Behind a 6.4 x 24 mm opening in a pipette's handle turn three number wheels, 16 mm across. This part covers them, keeps them down and must let the figures be read. Datum: wheel axis, z up from the floor it stands on, x rearward; mm.

- Handle bore: 21.15 across at z = 0, 20.6 at z = 27.2. A shoulder at z = 27.35 steps 0.7 inward.
- The top drum ends at z = 25.75. An 11.3 hub rises from it past z = 30.
- Two pinions, 7.4 across, turn at x = 10.5 up to z = 25.9, in a handle groove 8.1 wide that reaches x = 14.6 at the top.
- Their 1.5 mm axle ends at z = 28 and needs holding there.
- A click spring of 3 mm strip stands above, from z = 27.2. Its loop, R1.9 inside, must be held at x = 10.5 against 38 N mm about the wheel axis.
- Wiped with 70% ethanol through the opening. 50,000 a year.

The part must be clear and also hold a spring, so it is moulded in polycarbonate, which is tougher than acrylic. The tool is polished.

It is a tube with 1.2 mm walls that follows the handle's bore with 0.15 mm a side. The inside clears the drums by at least 0.9 mm. A slit at the rear makes room for the pinions. It is 8.1 mm wide at the top and widens downward at 3° a side, so the core draws out freely.

The plate on top ends at z = 27.2, just under the handle's shoulder, which holds it down. Its underside lies 0.25 mm above the top drum, and a 12.2 mm hole lets the hub through. The plate runs back into the groove as a key.

A boss there, 3.6 mm across and 2.8 mm high, holds the spring's loop. The load is 38 / 10.5 = 3.6 N. The axle ends in a blind hole under the boss and cannot climb out.

The part in OpenSCAD (millimetres):

```openscad
// Window. A clear tube round the wheels; its plate keeps them on their tube, and a boss on it holds the axle and the click spring.

$fn = 96;

DRAFT = 0.6;  // degrees
SLOPE = tan(DRAFT);
SHUT_OFF = 3;  // degrees, at the edges where a mould's core shuts on its cavity
PLAY = 0.15;  // a side, between mouldings
BORE_R = 10.9;
// Heights named _Z count from the handle's lower end; the part itself is drawn from the floor up.
DECK_Z = 31;  // the counter's floor
PLATE_Z = 58.2;  // and roof
GROOVE_X = 14.6;  // room for the pinions
GROOVE_W = 8.1;
MODULE = 0.75;
WHEEL_TEETH = 20;
PINION_TEETH = 8;
AXLE_X = MODULE * (WHEEL_TEETH + PINION_TEETH) / 2;
AXLE_D = 1.5;
AXLE_L = 20;
DRUM_R = 8;
AXLE_Z = 39;
BOSS_R = 1.8;
PANE_T = 1.2;
STAR_R = 5.8;
CLICK_H = 3;
eps = 0.01;

// The radius of the handle's bore below its shoulder, z above the handle's lower end.
function bore_r(z) = BORE_R - z * SLOPE;

top = PLATE_Z - DECK_Z;
high = PLATE_Z - PANE_T - DECK_Z;  // the plate's underside
low_r = bore_r(DECK_Z) - PLAY;
top_r = bore_r(PLATE_Z) - PLAY;

// The pinions' groove at its upper end, and the keys that ride in it.
module key_plan(grow = 0) {
    length = GROOVE_X - 4 + 2 * grow;
    width = GROOVE_W + 2 * grow;
    translate([GROOVE_X + grow - length, -width / 2])
        offset(r = 1 + grow) offset(delta = -1 - grow)
            square([length, width]);
}

// The window's opening for the pinions, under its plate; it widens downward
module window_slit() {
    depth = high + eps;
    lean = depth * tan(SHUT_OFF);
    translate([0, 0, high])
        mirror([0, 0, 1])
            linear_extrude(height = depth, scale = [1 + lean / GROOVE_X, 1 + 2 * lean / GROOVE_W])
                translate([0, -GROOVE_W / 2])
                    square([GROOVE_X, GROOVE_W]);
}

// The tube and its plate, with a fillet in the corner between them
module tube() {
    fillet_r = 0.3;
    steps = 8;
    fillet_x = top_r - PANE_T - fillet_r / tan(45 + DRAFT / 2);
    rotate_extrude()
        polygon(concat(
            [[low_r - PANE_T, 0], [low_r, 0], [top_r, top], [STAR_R + 0.3, top], [STAR_R + 0.3, high],
             [fillet_x, high]],
            [for (i = [1 : steps])
                let (a = 90 - (90 - DRAFT) * i / steps)
                [fillet_x + fillet_r * cos(a), high - fillet_r + fillet_r * sin(a)]]
        ));
}

module window() {
    difference() {
        union() {
            difference() {
                union() {
                    translate([0, 0, high])
                        linear_extrude(height = PANE_T)
                            difference() {
                                key_plan(-PLAY);
                                circle(DRUM_R);
                            }
                    tube();
                }
                window_slit();
            }
            translate([AXLE_X, 0, top - eps])
                cylinder(r = BOSS_R, h = CLICK_H - 0.2 + eps);
        }
        translate([AXLE_X, 0, AXLE_Z - DECK_Z])
            cylinder(r = AXLE_D / 2 + 0.03, h = AXLE_L + 0.4);
    }
}

window();
```
